When a robot hand pinches, the inner front of its thumb meets the index fingertip and needs a soft face there. The datum is the thumb's hinge: x outward, y down along the hinge, z to the thumb's back. The finished thumb is a rounded body through these sections (outer edge x, y; inner edge x, y; front and back z): 34, 5; 20, −22; −11, 10. 46, −12; 29, −29; −9, 10. 54, −26; 36, −37; −8, 9.5. 57, −35; 41, −44; −7.5, 9. An 8 mm dome closes its end. The rigid thumb carries the pad and can be recessed for it. Contact brings up to 11 N about 45 mm from the hinge, partly as a sideways rub. The hand works indoors, and 100 pads are needed a year.

Pinching loads the pad both inward and along its seat, so it needs depth at the tip and a key against sliding. It is polyurethane rubber, cast cold onto the printed thumb.

I cut the thumb with one oblique plane through (24.5, −18.5, −9.3), (56, −45, 1) and (36, −42, 9). The pad is whatever lies in front of it, up to the thumb's finished surface. This turns the soft side toward the inner front, where the index finger arrives. The rubber is thin near the root and grows to about 8 mm near the tip, where the pinch closes.

A V-shaped rib, 18 mm long and about 2.8 mm deep, reaches from the pad into the thumb. It takes the rub in shear, so the bond does not carry it alone. The pad's inner end is cut at a slant, with a 2.5 mm radius at its foot.

The model, in CadQuery:

```python
"""Thumb pad."""

import math
import cadquery as cq

THUMB_ROWS = [  # outer edge x, y; inner edge x, y; front, back, fullness
    (-3, 19.5, -3, -19.5, -13, 9.5, 4),
    (9, 19.5, 6, -19.5, -13, 9.5, 4),
    (21, 16, 13, -20, -12.5, 9.5, 3.6),
    (34, 5, 20, -22, -11, 10, 3.2),
    (46, -12, 29, -29, -9, 10, 3),
    (54, -26, 36, -37, -8, 9.5, 2.8),
    (57, -35, 41, -44, -7.5, 9, 2.7),
]
THUMB_DOME = 8
THUMB_PAD = [(24.5, -18.5, -9.3), (56, -45, 1), (36, -42, 9)]  # three points of the face that its pad lies on
PAD_KEY_AT, PAD_KEY_LEN, PAD_KEY = (26, 1.2), 18, 4  # the V rib that keys the pad into the thumb


def even(rows, count, span):
    """Rows at even steps, on curves through the given ones that never overshoot. The first span numbers of a row are lengths."""
    steps = [max(abs(v - u) for u, v in zip(a[:span], b[:span])) for a, b in zip(rows, rows[1:])]
    rates = [[(v - u) / h for u, v in zip(a, b)] for a, b, h in zip(rows, rows[1:], steps)]
    slopes = [rates[0], *([2 * p * q / (p + q) if p * q > 0 else 0 for p, q in zip(a, b)] for a, b in zip(rates, rates[1:])), rates[-1]]
    out = []
    for i in range(count):
        s, k = i * sum(steps) / (count - 1), 0
        while k < len(steps) - 1 and s > steps[k]:
            s, k = s - steps[k], k + 1
        t, h = s / steps[k], steps[k]
        out.append([(1 + 2 * t) * (1 - t) ** 2 * a + t * (1 - t) ** 2 * h * p + t * t * (3 - 2 * t) * b + t * t * (t - 1) * h * q
                    for a, b, p, q in zip(rows[k], rows[k + 1], slopes[k], slopes[k + 1])])
    return out


def oval(quarters, count):
    """Evenly spaced points (u, v) round a unit outline, from +v toward -u. A fullness for each quarter: 2 an ellipse, 5 nearly square."""
    out = []
    for k, n in enumerate(quarters):
        turns = [(k + 1 + i / 100) * math.pi / 2 for i in range(101)]
        fine = [(math.cos(t) / (r := (abs(math.cos(t)) ** n + abs(math.sin(t)) ** n) ** (1 / n)), math.sin(t) / r) for t in turns]
        run = [0]
        for a, b in zip(fine, fine[1:]):
            run.append(run[-1] + math.dist(a, b))
        for step in range(count // 4):
            s = run[-1] * 4 * step / count
            i = sum(r <= s for r in run) - 1
            out.append([a + (b - a) * (s - run[i]) / (run[i + 1] - run[i]) for a, b in zip(fine[i], fine[i + 1])])
    return out


def skinned(rings):
    """The smooth solid through rings of points."""
    return cq.Solid.makeLoft([
        cq.Wire.assembleEdges([cq.Edge.makeSpline([cq.Vector(*p) for p in ring], periodic=True, parameters=list(range(len(ring) + 1)))])
        for ring in rings
    ])


def limb(rows, dome=0, count=18):
    """A body along a line in the XY plane. Rows: one edge x, y; the other edge x, y; front z, back z, fullness. Its far end closes over dome."""
    rows = [list(r) for r in rows]
    ax, ay, bx, by, front, back, n = rows[-1]
    way, middle = cq.Vector(ay - by, bx - ax, 0).normalized(), ((ax + bx) / 2, (ay + by) / 2) * 2 + ((front + back) / 2,) * 2
    for angle in (20, 40, 55, 70, 83) if dome else ():
        ahead, size = dome * math.sin(math.radians(angle)), math.cos(math.radians(angle))
        shift = (way.x * ahead, way.y * ahead) * 2 + (0, 0)
        rows.append([m + (v - m) * size + s for v, m, s in zip((ax, ay, bx, by, front, back), middle, shift)] + [2 + (n - 2) * size])
    from_flank = lambda ring: ring[4:] + ring[:4]  # a seam on the flank keeps a bent loft from turning over
    return skinned([[((ax + bx + (ax - bx) * u) / 2, (ay + by + (ay - by) * u) / 2, (front + back + (back - front) * v) / 2) for u, v in from_flank(oval([n] * 4, 24))]
                    for ax, ay, bx, by, front, back, n in even(rows, count, 6)])


def thumb_pad_plane():
    a, b, c = (cq.Vector(*p) for p in THUMB_PAD)
    return cq.Plane(origin=a, xDir=b - a, normal=(b - a).cross(c - a))


def thumb_pad_room():
    seat = thumb_pad_plane()
    outline = cq.Sketch().polygon([(0, 0), (70, 0), (70, 35), (-8, 35), (0, 0)]).vertices().fillet(2.5)
    side = cq.Plane(origin=seat.origin, xDir=seat.xDir, normal=seat.yDir * -1)
    key_plane = cq.Plane(origin=seat.toWorldCoords(PAD_KEY_AT), xDir=seat.zDir.cross(cq.Vector(0, 0, 1)), normal=(0, 0, 1))
    key = cq.Workplane(key_plane).box(PAD_KEY_LEN, PAD_KEY, PAD_KEY)
    return cq.Workplane(side).placeSketch(outline).extrude(40, both=True).union(key)


def make_thumb_pad():
    return cq.Workplane(obj=limb(THUMB_ROWS, THUMB_DOME, 36)).intersect(thumb_pad_room())


result = make_thumb_pad()
```
